The upper chamber of a stovetop coffee maker needs an outer wall that holds the finished brew, at least 300 ml between 25 and 100 mm above its lower edge, and pours it cleanly. A boiler neck, 73 mm across its thread, enters from below. A threaded socket, 73.5 mm inside and 75.5 mm outside, must find a ledge to stand on, and its upper band can be expanded to fit the bore. Opposite the pouring side, a 15 mm wide handle is fixed at 23.5 and 109.5 mm height and an 18 mm hinge foot at 116 to 123 mm; the lid, 81 mm across, rests on the top at 126 mm, with a 75 mm skirt inside. A 60 N sideways push acts on the handle, 43 mm out. The wall is seen from all sides, and 50,000 are made a year.

A seam would show and could leak, so wall and spout are one drawing in stainless steel 304. The spout is pressed out in the last of four draws. It therefore widens all the way to the mouth and comes straight off the punch.

The wall is 80 mm across and 1.2 mm thick. Its 77.6 mm bore gives π x 38.8² x 75 = 355 ml between the two levels, before floor and fittings take their share. The thickness is for the handle: 60 N at 43 mm twists its welds with 2.6 N·m, and this must be tested.

The lower edge turns in to a 73.5 mm pierced hole. It passes the neck and leaves a ledge for the socket.

The spout is a V with a 3.5 mm nose, blended into the wall. It starts about 74 mm up and stands out 15 mm at its tip, where the rim droops by 4 mm to lead the stream.

CAD program (CadQuery, mm):

```python
"""Collector wall."""

from math import cos, hypot, radians, sin, tan
import cadquery as cq

NECK_R = 35.5
THREAD_DEPTH = 1.0
THREAD_PLAY = 0.25
BODY_R = 40
BODY_H = 126
BODY_CORNER = 2.5
BODY_T = 1.2  # bears a twist on the handle
SPOUT_NOSE, SPOUT_BLEND, SPOUT_ROOT, SPOUT_DROOP = 3.5, 2, 24, 6
SPOUT = [(71.5, 38, 45), (76, 41.5, 45), (82, 42.8, 45), (92, 44.5, 44), (102, 46.5, 43),  # height, reach from the axis, half angle of the V
         (112, 49.5, 40), (117, 51.5, 38), (121.5, 54.5, 35), (127.5, 59.5, 30)]
SOCKET_R = NECK_R + THREAD_DEPTH + THREAD_PLAY


def collector_form(inset):
    """The collector as a solid, inset from its outside, with the spout running past the rim."""
    nose = SPOUT_NOSE - inset
    back = BODY_R - 7
    vees = []
    for z, reach, half in SPOUT:
        a = radians(half)
        apex = reach - SPOUT_NOSE + nose / sin(a)
        side = (apex - back) * tan(a)
        nose_x, nose_y = -(reach - SPOUT_NOSE) - nose * sin(a), nose * cos(a)  # where the nose meets the sides
        vee = (
            cq.Workplane("XY", origin=(0, 0, z))
            .moveTo(-back, -side)
            .lineTo(-back, side)
            .lineTo(nose_x, nose_y)
            .threePointArc((-(reach - inset), 0), (nose_x, -nose_y))
            .close()
        )
        vees.append(vee.val())
    spout = cq.Workplane(obj=cq.Solid.makeLoft(vees))
    body = cq.Workplane("XY", origin=(0, 0, inset)).circle(BODY_R - inset).extrude(SPOUT[-1][0] - inset)

    def is_crease(edge):
        points = [edge.positionAt(u) for u in (0, 0.5, 1)]
        return edge.geomType() == "BSPLINE" and all(abs(hypot(p.x, p.y) - BODY_R + inset) < 0.01 for p in points)

    return (
        spout.union(body)
        .edges().filter(is_crease).fillet(SPOUT_BLEND + inset)
        .edges("<Z").fillet(BODY_CORNER - inset)
    )


outside, inside = collector_form(0), collector_form(BODY_T)

# the rim, which droops toward the spout's tip
above_rim = (
    cq.Workplane("XZ")
    .moveTo(2 * BODY_R, BODY_H)
    .lineTo(-SPOUT_ROOT, BODY_H)
    .tangentArcPoint((-SPOUT[-1][1], BODY_H - SPOUT_DROOP), relative=False)
    .lineTo(-2 * BODY_R, BODY_H)
    .lineTo(0, 2 * BODY_H)
    .close()
    .extrude(2 * BODY_R, both=True)
)

result = (
    outside.cut(inside)
    .faces("<Z").workplane(origin=(0, 0, 0)).hole(2 * SOCKET_R)
    .cut(above_rim)
)
```
